Body of a self-centring chuck for laser marking, 400 a year. Heights z run from its back; jaw 1 lies at 0°, angles counter-clockwise from the front. Sizes in mm.

Back plate: spigot 71.98x3; M8 threads on 84 at 30°, 150°, 270°, screwed from the front.
Scroll: bore 40, outside 69.6, z 26.4-38.45.
Jaws at 0°, 120°, 240°: 14.95 wide, 8 between side grooves (z 41.975-50.525), teeth from z 35.9, tops z 75; they slide out.
Pinions at 60°, 180°, 300°, z 20.5: journals 24.95 (radius 37.5-50), noses 7.95 (radius 14-23.5).
Their M6 pins, from behind: head 8x2.5, shank 4.8 to z 23.5; 42.5 out, 12.5 counter-clockwise of the pinion's axis.
Cover: 69.7x3.5, below z 7.5; its ring, 40.3 inside and 47 outside, reaches up round the hub to z 29.85, notched 10 wide from z 15 up for the pinions' noses, and holds the scroll; M3 screws on 31 at the jaws' angles.
Ball oiler: 6.02x6, in front, radius 21.5, 180°.

The key gives 30 N m, each jaw about 4.5 kN. Keep within 108 diameter, 60 high. Indoor dust.

Scroll, pinions and jaws all run in this body, so it has to keep them in line under 4.5 kN a jaw. I turn it from continuously cast iron bar, which needs no pattern at 400 a year and slides well on greased steel.

The 72 mm recess is 3.5 mm deep, more than the spigot's height, so the chuck seats on its rim. The 39.95 mm hub that centres the scroll is finished in the same holding, so both share one axis.

Work gripped at the top of the jaws tips each one with 4.5 kN x 38 mm = 170 N m. Ribs 8.5 mm high narrow the 15 mm slots to 9.5 mm and carry this on both faces. The slots' floor lies at 35.5 mm, so the jaw teeth can pass out over the wall.

Each pinion runs in two bores, 25 mm in the wall and 8 mm in the hub, which keep it square to the scroll. The M8 counterbores leave only 1 mm to the outside and cut into the front chamfer.

CAD program (FreeCAD, mm):

```python
"""Chuck body."""

import FreeCAD as App
import Part
from FreeCAD import Vector
from math import cos, radians, sin

PITCH = {2: 0.4, 3: 0.5, 4: 0.7, 5: 0.8, 6: 1, 8: 1.25}
CLEAR = {2: 2.4, 3: 3.4, 4: 4.5, 5: 5.5, 6: 6.6, 8: 9}
COUNTERBORE = {4: 8, 5: 9.5, 6: 11, 8: 14}
EDGE = 0.5  # the usual chamfer
CHUCK_D = 100
CHUCK_H = 55
CHUCK_CHAMFER = 1.5
CHUCK_BORE, RECESS_D, RECESS_H = 22, 72, 3.5  # plain chuck 100
MOUNT_CIRCLE, MOUNT_ANGLE, MOUNT_SEAT = 84, 30, 9  # plain chuck 100: three M8
GUIDE_W = 15
GUIDE_FLOOR = 35.5
RIB_GAP = 9.5
RIB_BOTTOM = 42
RIB_TOP = 50.5
OILER_D = 6
OILER_X = -21.5
OILER_L = 6
OIL_WAY = 2.5
CAVITY_D, CAVITY_TOP, HUB_D, HUB_Z, HUB_PLAY = 70, 38.5, 40, 7.5, 0.05
COVER_CIRCLE = 31
COVER_TAP = 8
PINION_Z = 20.5
PINION_D = 25
PINION_ANGLE = 60
NOSE_D = 8
PIN_M = 6
PIN_X = 42.5
PIN_COUNTERBORE = 8.5
PIN_SEAT = 3
PIN_HOLE = 5
PIN_HOLE_DEPTH = 30
PIN_TAP = 13
PINION_BORE_END = 30
THIRDS = (0, 120, 240)
ORIGIN, X, Z = Vector(0, 0, 0), Vector(1, 0, 0), Vector(0, 0, 1)


def polar(r, angle, z=0):
    return Vector(r * cos(radians(angle)), r * sin(radians(angle)), z)


def ring(circle, n, start=0, z=0):
    return [polar(circle / 2, start + 360 * k / n, z) for k in range(n)]


def face(points):
    return Part.Face(Part.makePolygon(points + points[:1]))


def turned(profile):
    """A solid of revolution about z, from its (radius, z) corners."""
    return face([Vector(0, radius, z) for radius, z in profile]).revolve(ORIGIN, Z, 360)


def drilled(d, depth):
    """A blind hole down from z = 0, ending in the point of its drill."""
    return turned([(0, 0), (d / 2, 0), (d / 2, -depth), (0, -depth - 0.3 * d)])


def tap_drill(d, depth):
    """Size and full depth of the drill for a blind thread."""
    return round(d - PITCH[d], 1), depth + 3 * PITCH[d]


def tapped(d, depth):
    drill, full = tap_drill(d, depth)
    return turned([(0, 0), (d / 2, 0), (d / 2, -depth), (drill / 2, -depth),
                   (drill / 2, -full), (0, -full - 0.3 * drill)])


def counterbored(d, head_d, seat, depth):
    """A counterbored hole down from z = 0."""
    return turned([(0, 0), (head_d / 2, 0), (head_d / 2, -seat), (d / 2, -seat), (d / 2, -depth), (0, -depth)])


r, hub = CHUCK_D / 2, (HUB_D - HUB_PLAY) / 2
body = turned([(CHUCK_BORE / 2, HUB_Z), (hub, HUB_Z), (hub, CAVITY_TOP), (CAVITY_D / 2, CAVITY_TOP), (CAVITY_D / 2, RECESS_H),
               (RECESS_D / 2, RECESS_H), (RECESS_D / 2, 0), (r - EDGE, 0), (r, EDGE), (r, CHUCK_H - CHUCK_CHAMFER),
               (r - CHUCK_CHAMFER, CHUCK_H), (CHUCK_BORE / 2, CHUCK_H)])

# jaw guides, with a rib on each side
side = [(GUIDE_W / 2, GUIDE_FLOOR), (GUIDE_W / 2, RIB_BOTTOM), (RIB_GAP / 2, RIB_BOTTOM),
        (RIB_GAP / 2, RIB_TOP), (GUIDE_W / 2, RIB_TOP), (GUIDE_W / 2, GUIDE_FLOOR + CHUCK_H)]
outline = [Vector(0, y, z) for y, z in side] + [Vector(0, -y, z) for y, z in reversed(side)]
guide = face(outline).extrude(Vector(CHUCK_D, 0, 0))
for angle in THIRDS:
    body = body.cut(guide.rotated(ORIGIN, Z, angle))

# pinion bores and the pins beside them
pin_hole = drilled(PIN_HOLE, PIN_HOLE_DEPTH).rotated(ORIGIN, X, 180)
pin_thread = counterbored(PIN_M, PIN_COUNTERBORE, PIN_SEAT, PIN_TAP).rotated(ORIGIN, X, 180)
pin_at = Vector(PIN_X, PINION_D / 2, 0)
nose = Part.makeCylinder(NOSE_D / 2, r, Vector(0, 0, PINION_Z), X)
pinion_bore = Part.makeCylinder(PINION_D / 2, r, Vector(PINION_BORE_END, 0, PINION_Z), X)
for angle in THIRDS:
    for tool in (pin_hole.translated(pin_at), pin_thread.translated(pin_at), nose, pinion_bore):
        body = body.cut(tool.rotated(ORIGIN, Z, angle + PINION_ANGLE))

# mounting screws
mount = counterbored(CLEAR[8], COUNTERBORE[8], MOUNT_SEAT, CHUCK_H + 1)
for at in ring(MOUNT_CIRCLE, 3, MOUNT_ANGLE, CHUCK_H):
    body = body.cut(mount.translated(at))

# cover screws
cover_thread = tapped(3, COVER_TAP).rotated(ORIGIN, X, 180)
for at in ring(COVER_CIRCLE, 3, z=HUB_Z):
    body = body.cut(cover_thread.translated(at))

# oiler
oiler = counterbored(OIL_WAY, OILER_D, OILER_L + 1, CHUCK_H - CAVITY_TOP)
body = body.cut(oiler.translated(Vector(OILER_X, 0, CHUCK_H)))

result = body.removeSplitter()
Part.show(result)
```
